Tools are bolted to a robot arm's last turning face. This part is that face.

Datum: the reducer's output face, z outward.
- Output: 84 mm across, standing 5 mm proud of a fixed case 130 mm wide. It has eight M6 threads on a 48 mm circle, at 30° and 60° in each quarter turn.
- Tool face at z 31, to ISO 9409-1-100-6-M8: centring bore 63 H7, six M8 on a 100 mm circle from 30°, pin hole 8 H7 at 50 mm, 0°.
- A gauge for the axis's zero points inward at 270°, z 7. It needs a notch 58 mm from the axis.

Load: 30 kg, 250 mm ahead of the face and 100 mm off its axis; 250 N m of twist at peak. Tools are changed often, in a splashed factory hall. 1,500 a year.

Threads that are used at every tool change wear out in aluminium, so the flange is 42CrMo4, turned from tempered bar, drilled and blackened.

A recess 84 mm wide and 3 mm deep fits over the reducer's output and centres the flange. Its rim stays 2 mm clear of the fixed case. The screws go through a 14 mm web at the bottom of the centring bore, so their heads lie below the tool face. At about 16 kN each, eight M6 hold 8 × 16 kN × 0.15 × 24 mm = 461 N m by friction, against the 250 N m peak.

The rim is 125 mm across and leaves 8.5 mm of metal outside the M8 threads, tapering to 4 mm over the last 2 mm of their 15 mm depth. Behind it the flange necks down to 116 mm. That puts the surface exactly 58 mm from the axis, so the gauge's notch is a small countersink in a turned face.

The part in CadQuery (millimetres):

```python
"""Tool flange."""

import math
import cadquery as cq


def polar(radius, angle):
    return radius * math.cos(math.radians(angle)), radius * math.sin(math.radians(angle))


def spaced(count, first=0):
    return tuple(first + 360 * k / count for k in range(count))


def bolt_circle(d, angles):
    return [polar(d / 2, a) for a in angles]


FLANGE_DISTANCE = 170
CENTRE = [(0, 0)]
POST_PAIRS = tuple(a + b for a in spaced(4, 45) for b in (-15, 15))
GEAR_RIM_BACK = 51
GEAR_CARRIER = 84
GEAR_OUT_CIRCLE = 48
SWING_FRONT = 88
TWIST_OUT = SWING_FRONT + GEAR_RIM_BACK
TWIST_GAUGE_X = 146
FLANGE_NECK = 116
FLANGE_THICK = FLANGE_DISTANCE - TWIST_OUT
TOOL_SCREWS, TOOL_PIN = bolt_circle(100, spaced(6, 30)), [(50, 0)]

# Diameters and heights of the turned profile
OUTSIDE = [(FLANGE_NECK, -3), (FLANGE_NECK, 16), (125, 18), (125, FLANGE_THICK - 1), (123, FLANGE_THICK)]
INSIDE = [(85, -3), (GEAR_CARRIER, -2.5), (GEAR_CARRIER, 0), (30, 0), (30, 14), (63, 14), (63, FLANGE_THICK - 0.5), (64, FLANGE_THICK)]

flange = (
    cq.Workplane("XZ")
    .polyline([(d / 2, z) for d, z in OUTSIDE + INSIDE[::-1]])
    .close()
    .revolve(360, (0, 0), (0, 1))
)

# carrier holes
flange = (
    flange.copyWorkplane(cq.Workplane("XY", origin=(0, 0, 14)))
    .pushPoints(bolt_circle(GEAR_OUT_CIRCLE, POST_PAIRS))
    .hole(6.6, 15)
)

# tool threads and pin hole; threads are plain, at the major diameter
flange = (
    flange.copyWorkplane(cq.Workplane("XY", origin=(0, 0, FLANGE_THICK)))
    .pushPoints(TOOL_SCREWS)
    .hole(8, 15)
    .pushPoints(TOOL_SCREWS)
    .hole(6.8, 19)
    .pushPoints(TOOL_PIN)
    .hole(8, 9)
)

# A6 mastering notch
notch_plane = cq.Plane((0, -FLANGE_NECK / 2, TWIST_GAUGE_X - TWIST_OUT), (1, 0, 0), (0, -1, 0))
result = (
    flange.copyWorkplane(cq.Workplane(notch_plane))
    .pushPoints(CENTRE)
    .cskHole(1.5, 4, 90, 3)
)
```
